- Holds the upper or lower edge of a cane panel in the groove of a drawer front.
- The groove is 4.6 mm wide, 8 mm deep and 786 mm long, with its corners cleared for square ends.
- The webbing is 1.6 mm thick. It comes down the groove's inner wall and turns under the spline.
- Shorter splines butt against it at both ends, from the side.
- It is tapped in over wet cane and glue, and must finish level with the face. The cane pulls on it as it dries.
- It stays in view, beside natural cane.
- Six per chest, 9,000 a year. There is no money for special tooling.

The groove less one thickness of cane leaves 3 mm, so that is the spline's width. A depth of 6 mm leaves 2 mm below it: 1.6 mm for the turned-under cane and 0.4 mm for glue.

A square strip would catch the wet webbing and push it down unevenly. The lower half therefore tapers from 3 to 2 mm, which leads the spline in, while the upper half stays parallel and grips the cane against the wall.

Bamboo strip suits the job. It is straight, takes glue, and looks right next to cane. It is bought in this section and only chopped to length, which is all that the tooling budget allows. The length is 785.5 mm, half a millimetre short of the groove, so that it drops in without trimming. The ends are square, to meet the short splines.

CAD program (FreeCAD, mm):

```python
"""Long spline."""

import FreeCAD as App
import Part
from FreeCAD import Vector

FIELD_W = 786
SPLINE_W = 3
SPLINE_D, SPLINE_NOSE, SPLINE_PLAY = 6, 2, 0.5
LONG_SPLINE_L = FIELD_W - SPLINE_PLAY
SPLINE_HALF = [(0, SPLINE_W / 2), (SPLINE_D / 2, SPLINE_W / 2), (SPLINE_D, SPLINE_NOSE / 2)]
SPLINE_SECTION = [(y, -z) for y, z in SPLINE_HALF] + SPLINE_HALF[::-1]
length = LONG_SPLINE_L

points = [Vector(-length / 2, y, z) for y, z in SPLINE_SECTION]
section = Part.Face(Part.makePolygon(points + points[:1]))
result = section.extrude(Vector(length, 0, 0))
Part.show(result)
```
